Where a prosthetic thumb bends, a gap opens that could pinch a glove; this shroud closes it. Take the bending pivot as zero, x along it, y out along the thumb and z to the side that it bends to. The thumb's metal block is 14.4 mm wide, from y −13 to −7 and z −12 to 3.5, with an M2 thread in its side face at x 7.2, y −9.2, z −1; behind it the carrier's face lies at y −12.2 between z −12.1 and 6.5, and at −7.7 beyond. The thumb itself is 14 mm wide, swings from 18° to 78° toward z, and its rear corner sweeps a radius of 20.9 mm. The palm's recess ends at z −23 and z 10.4. It bears only the glove and light knocks, and 150 a year are needed.

The gap is closed by a hood that follows the thumb's swing. Its inside radius is 21.2 mm, 0.3 mm clear of the rear corner, and its outside is 22.6 mm, so it stays 0.4 mm inside the recess. That leaves a wall of 1.4 mm from y −7.4 to 13. From y 0 down the inside runs straight, and so does the outside, at z −22.6: curved on round the pivot, it would leave only 0.2 mm at y −7.4, too thin to print soundly. Carried on past y 13, the lip would thin to a sharp edge at y 16.5. The thumb's flat back, 19.5 mm from the pivot, would draw up to 3.1 mm away from that edge as the thumb bends, and the rear corner of the fully bent thumb would come 1.2 mm past it, so the glove could slip in and be nipped on the way back. A longer rigid lip would only widen this gap, since it must clear the straight thumb. Instead the hood ends at y 13, still 1.4 mm thick, and carries a flap of 0.5 mm rubber, 14 mm wide, glued to the last 6 mm of its outside, where it stays over 1 mm inside the recess, and reaching 12 mm beyond it. Cut from a tube of 20 mm bore, the flap curls inward and rests on the thumb's back through the whole swing. The flap is a piece of its own, glued on after tumbling; the program draws the printed part alone.

Two cheeks of the same thickness, 14.6 mm apart, run down both sides of the thumb and over the block. They reach on to y 16.5, with the flap between them, and so cover the rear corner of the fully bent thumb, at y 16.1, from the sides. On the bending side a bridge 1.8 mm thick joins them, so that they do not spread. It ends at y 2.8, where the fully bent thumb still clears it.

One countersunk M2 screw holds the shroud. A small pad round its hole fills the gap to the block, so tightening does not bend the cheek. The lower edges keep 0.3 mm from the carrier's faces.

PA12 is tough enough for knocks at this wall. Powder printing builds hood, cheeks and bridge in one piece, with no mould for 150 parts, and tumbling smooths it for the glove.

CAD program (FreeCAD, mm):

```python
"""Thumb shroud."""

import math
import FreeCAD as App
import Part
from FreeCAD import Vector

THUMB_BLOCK_W = 14.4
BLOCK_BACK = -12
BLOCK_BASE = -13
SHROUD_SCREW_AT = (-9.2, -1)
SHROUD_W, SHROUD_FRONT, SHROUD_REACH, SHROUD_ROOT, SHROUD_NOTCH = 17.4, 10, 16.5, -7.4, (-7.4, -1)
HOOD_IN = 21.2
HOOD_OUT = 22.6
X = Vector(1, 0, 0)


def slab(xs, ys, zs):
    """A box between two values on each axis."""
    return Part.makeBox(xs[1] - xs[0], ys[1] - ys[0], zs[1] - zs[0], Vector(xs[0], ys[0], zs[0]))


def hood_prism(radius, reach, points, half_width):
    """An outline in y and z, extruded to both sides: an arc round the pivot from y 0 to reach, closed through points."""
    angle = math.asin(reach / radius)
    start, middle, end = [Vector(-half_width, radius * math.sin(a), -radius * math.cos(a)) for a in (0, angle / 2, angle)]
    arc = Part.Arc(start, middle, end).toShape()
    lines = Part.makePolygon([end] + [Vector(-half_width, y, z) for y, z in points] + [start])
    return Part.Face(Part.Wire([arc] + lines.Edges)).extrude(X * (2 * half_width))


def countersink(start, way, d):
    """A 90 degree cone, d across at its mouth: for a screw's head, or as a lead-in."""
    depth = min(1.9, 0.4 * d)
    return Part.makeCone(d / 2, d / 2 - depth, depth, start, way)


shroud = hood_prism(HOOD_OUT, SHROUD_REACH, [
    (SHROUD_REACH, 5), (13, SHROUD_FRONT), (-2, SHROUD_FRONT), (SHROUD_ROOT, 6), (BLOCK_BASE + 1.1, 6), (BLOCK_BASE + 1.1, BLOCK_BACK + 0.3),
    (SHROUD_ROOT, BLOCK_BACK + 0.3), (SHROUD_ROOT, -HOOD_OUT)], SHROUD_W / 2)

# rounded edges of the hood, straight below y 0 and round the pivot above
r = 2.5
side = SHROUD_W / 2 + 0.05
bottom = -HOOD_OUT - 0.05
outer = SHROUD_W / 2 + 1
top = -HOOD_OUT + 3
bend = r * (1 - math.sqrt(0.5))
right = Part.Arc(Vector(side, 0, bottom + r), Vector(side - bend, 0, bottom + bend), Vector(side - r, 0, bottom)).toShape()
floor = Part.LineSegment(Vector(side - r, 0, bottom), Vector(r - side, 0, bottom)).toShape()
left = Part.Arc(Vector(r - side, 0, bottom), Vector(bend - side, 0, bottom + bend), Vector(-side, 0, bottom + r)).toShape()
around = Part.makePolygon([Vector(x, 0, z) for x, z in (
    (-side, bottom + r), (-side, top), (-outer, top), (-outer, top - 6),
    (outer, top - 6), (outer, top), (side, top), (side, bottom + r))])
edges = Part.Face(Part.Wire([right, floor, left] + around.Edges))
shroud = shroud.cut(edges.extrude(Vector(0, -10, 0)))
shroud = shroud.cut(edges.revolve(Vector(0, 0, 0), X, 80))

# the thumb's swing
# between the cheeks the hood ends at y 13; a rubber flap is glued to its outside there
swing = hood_prism(HOOD_IN, 13, [
    (13, -HOOD_OUT - 1), (30, -HOOD_OUT - 1), (30, 20),
    (2.8, 20), (2.8, SHROUD_FRONT - 1.8), (-4.4, SHROUD_FRONT - 1.8), (-4.4, 20),
    (-20, 20), (-20, -HOOD_IN)], THUMB_BLOCK_W / 2 + 0.1)
shroud = shroud.cut(swing)

# the block's corner is bare on the palm side
shroud = shroud.cut(slab((-SHROUD_W, 0), (BLOCK_BASE, SHROUD_NOTCH[0]), (SHROUD_NOTCH[1], SHROUD_FRONT)))

shroud = shroud.fuse(Part.makeCylinder(2, 1, Vector(THUMB_BLOCK_W / 2, *SHROUD_SCREW_AT), X)).removeSplitter()
shroud = shroud.cut(Part.makeCylinder(1.1, 10, Vector(0, *SHROUD_SCREW_AT), X))  # screw on the hand's back
shroud = shroud.cut(countersink(Vector(SHROUD_W / 2, *SHROUD_SCREW_AT), -X, 4.1))

result = shroud.removeSplitter()
Part.show(result)
```
